We need 200 a year of a part that holds a light sensor in line with a small lens and at the right distance from it, inside an optical comparator. It hangs from a cup with a round seat, 16.08 mm in diameter and 12 mm deep. Measured from the seat's shoulder, the sensor's face belongs at 123 mm and must be adjustable by a few millimetres to focus it. The sensor is a 12 mm cylinder, 45 mm long, with an M12 × 1 thread and a thin lock nut, and it weighs 25 g. The light narrows from about 10 mm at the shoulder to a point on the sensor's face, and stray light must not reach the sensor.

The sensor brings its own fine thread, so the thread can do the focusing: one turn moves it 1 mm. That leaves a simple tube, cut from drawn 6061 aluminium of 16 × 10 mm, faced to 131 mm and tapped at one end.

The outside fits the 16.08 mm seat with 0.04 mm all round, which suits a retaining compound. Drawn tube can be about 0.1 mm over size and would then not enter, so where it is, the first 12 mm are turned down to 16 mm when the end is faced. The 10 mm bore passes the light. At the far end it is opened up for the thread over a depth of 16 mm, of which 12 mm carry the full M12 × 1. With its face at 123 mm the sensor sits 8 mm deep in the tube, so it can go further in or come out a few turns, and the nut then locks it against the end. The wall beside the thread is still 2 mm. Black anodising dulls the long bore, but not enough against stray light. Light that glances once off the wall on its way to the middle of the sensor's face meets it at only about 5°, and there even a smooth black wall mirrors about half of it. So anodising alone would miss this need, and a thin black ring with a 5 mm hole is bonded into the bore 61.5 mm from the shoulder. The light is 10 × 61.5 / 123 = 5 mm across there and passes, while the ring hides the wall before it and stops what would glance off the wall behind it. The ring is cut from 0.5 mm aluminium sheet and anodised black like the tube. At 9.8 mm across it slides into the drawn bore. A rod with a collar pushes it to its depth from the shoulder's end, and black epoxy holds it and fills the gap round it.

The model, in CadQuery:

```python
"""Sensor tube, drawn upside down: z runs from the seat's shoulder down to the sensor. Its thread focuses the sensor"""

import cadquery as cq

SENSOR_D = 12
SENSOR_REACH = 8
SENSOR_TUBE = (16, 10, 131)  # across, bore, long
SHADE_D, SHADE_T = 5, 0.5  # hole and thickness of the black ring that stops light glancing off the bore

outside, inside, length = SENSOR_TUBE
result = (
    cq.Workplane("XY")
    .circle(outside / 2)
    .circle(inside / 2)
    .extrude(length)
    .cut(
        cq.Workplane("XY", origin=(0, 0, length - 2 * SENSOR_REACH))
        .circle(SENSOR_D / 2)
        .extrude(2 * SENSOR_REACH)
    )
    .union(  # the ring, bonded in halfway to the sensor's face and drawn with the epoxy round it
        cq.Workplane("XY", origin=(0, 0, (length - SENSOR_REACH) / 2))
        .circle(inside / 2)
        .circle(SHADE_D / 2)
        .extrude(SHADE_T)
    )
)
```
